The rear wall of a robot's drive housing carries its sockets and fan; 300 a year. From midway between the shoulders, four posts with M8 threads end at (±182, 172 and -97) mm. A cover of 386 x 291, centred 37.5 up, stops 2.7 mm short of the wall against a foam seal 392 x 297 outside and 6 wide. A 120 mm fan (opening 116, four M4 on a 105 square) must blow between motors at x = ±97.5. A filter guard 124 square covers its opening from outside, on the same four screws. There are two power sockets (tail 20, flange 28, four M3 on 22.6) and three signal sockets (16 mm tail with a flat 7 from its centre). None may turn when a plug is screwed on. Four earth leads end inside and one outside, each on its own M5 stud. Dust must stay out.

A flat wall with 27 holes is laser work, and 2 mm of 5052 folds without cracking. A flat sheet would bow between its four screws and let the foam go slack, so all four sides are folded forward by 20 mm. The rim also overlaps the cover's end by 15 mm and shields the seal. That makes the panel 400 x 305.

The fan opening sits in the middle, at (0, 37.5), where it blows straight between the motors. The sockets stand in one row below it, at -60, with power outermost at ±150.

To stop turning, the power sockets get four 4.2 mm holes for clinch nuts, and the signal sockets a D-shaped hole: 16.5 across, with a flat 7.2 from the centre. Earth studs are pressed into five 5 mm holes, two of them 105 mm straight above the power sockets. The panel is powder coated, but bare round studs, sockets and screws, so that they make contact.

CAD program (build123d, mm):

```python
"""Connector panel. Its folded rim keeps it flat against the gasket. It lies on its outer face, z = 0: y is the height from the shoulders, and z points forward."""

from build123d import *

SIDES = {-1: "left", 1: "right"}
CLEARANCE = {3: 3.4, 4: 4.5, 5: 5.5, 6: 6.6, 8: 9, 10: 11, 12: 13.5}
PLATE_W = 400
PLATE_H = 305
PLATE_TOP = 190
PLATE_MID = PLATE_TOP - PLATE_H / 2
CORNER_X, CORNER_Z = PLATE_W / 2 - 18, PLATE_H / 2 - 18
CORNERS = [(i * CORNER_X, PLATE_MID + k * CORNER_Z) for k in (1, -1) for i in (-1, 1)]
SHEET = 2
BEND_R = 2
PANEL_RIM = 20
PANEL_RIM_R = 4
PANEL_FLAT = (PLATE_W - 2 * (SHEET + BEND_R), PLATE_H - 2 * (SHEET + BEND_R))
PORT_Z = -60
PORT_PLAY = 0.5
POWER_PORTS = [(s * 150, PORT_Z) for s in SIDES]
ENCODER_PORTS, FAN_PORT = [(s * 50, PORT_Z) for s in SIDES], (100, PORT_Z)
POWER_TAIL = 20
POWER_PITCH = 22.6
CLINCH_D = 4.2
POWER_SCREWS = [(i * POWER_PITCH / 2, k * POWER_PITCH / 2) for i in (-1, 1) for k in (-1, 1)]
POWER_NUTS = [(x + u, z + v) for x, z in POWER_PORTS for u, v in POWER_SCREWS]
ENCODER_THREAD = 16
PORT_FLAT = 7
PORT_FLAT_PLAY = 0.2
EARTH_STUD_D = 5
PANEL_EARTHS = [(14, -65), (-14, -65), *[(x, 45) for x, _ in POWER_PORTS]]  # a stud for each lead: from the cover, the housing's front plate and the two power receptacles
OUTSIDE_EARTH = (-100, PORT_Z)
FAN_PITCH = 105
FAN_BORE = 116
FAN_AT = (0, PLATE_MID)
FAN_SCREWS = [(i * FAN_PITCH / 2, k * FAN_PITCH / 2) for i in (-1, 1) for k in (-1, 1)]
VENT_HOLES = [([(0, 0)], FAN_BORE), (FAN_SCREWS, CLEARANCE[4])]
PANEL_HOLES = [(CORNERS, CLEARANCE[8]), (POWER_PORTS, POWER_TAIL + PORT_PLAY), (POWER_NUTS, CLINCH_D), ([*PANEL_EARTHS, OUTSIDE_EARTH], EARTH_STUD_D),
               *[([(FAN_AT[0] + u, FAN_AT[1] + v) for u, v in places], diameter) for places, diameter in VENT_HOLES]]
UP = (Align.CENTER, Align.CENTER, Align.MIN)


def channel(width, height):
    """The section of a sheet with both edges folded up."""
    with BuildSketch(Plane.XZ) as section:
        Rectangle(width, height, align=(Align.CENTER, Align.MIN))
        fillet(section.vertices().group_by(Axis.Y)[0], BEND_R + SHEET)
        with Locations((0, SHEET)):
            RectangleRounded(width - 2 * SHEET, 2 * height, BEND_R, align=(Align.CENTER, Align.MIN), mode=Mode.SUBTRACT)
    return section.sketch


def signal_port_holes():
    with BuildSketch() as holes:
        with Locations(*ENCODER_PORTS, FAN_PORT):
            Circle((ENCODER_THREAD + PORT_PLAY) / 2)
            with Locations((PORT_FLAT + PORT_FLAT_PLAY, 0)):
                Rectangle(ENCODER_THREAD, ENCODER_THREAD, align=(Align.MIN, Align.CENTER), mode=Mode.SUBTRACT)
    return holes.sketch


with BuildPart() as panel:
    with Locations((0, PLATE_MID)):
        Box(*PANEL_FLAT, SHEET, align=UP)
    for width, length, turn in ((PLATE_W, PANEL_FLAT[1], 0), (PLATE_H, PANEL_FLAT[0], 90)):
        extrude(Pos(0, PLATE_MID) * Rot(0, 0, turn) * channel(width, PANEL_RIM), length / 2 - SHEET, both=True)
    fillet(panel.edges().group_by(Axis.Z)[-1].filter_by(lambda edge: edge.length < 2 * SHEET), PANEL_RIM_R)
    for places, diameter in PANEL_HOLES:
        with Locations(*places):
            Hole(diameter / 2)
    extrude(signal_port_holes(), SHEET, mode=Mode.SUBTRACT)

result = panel.part
```
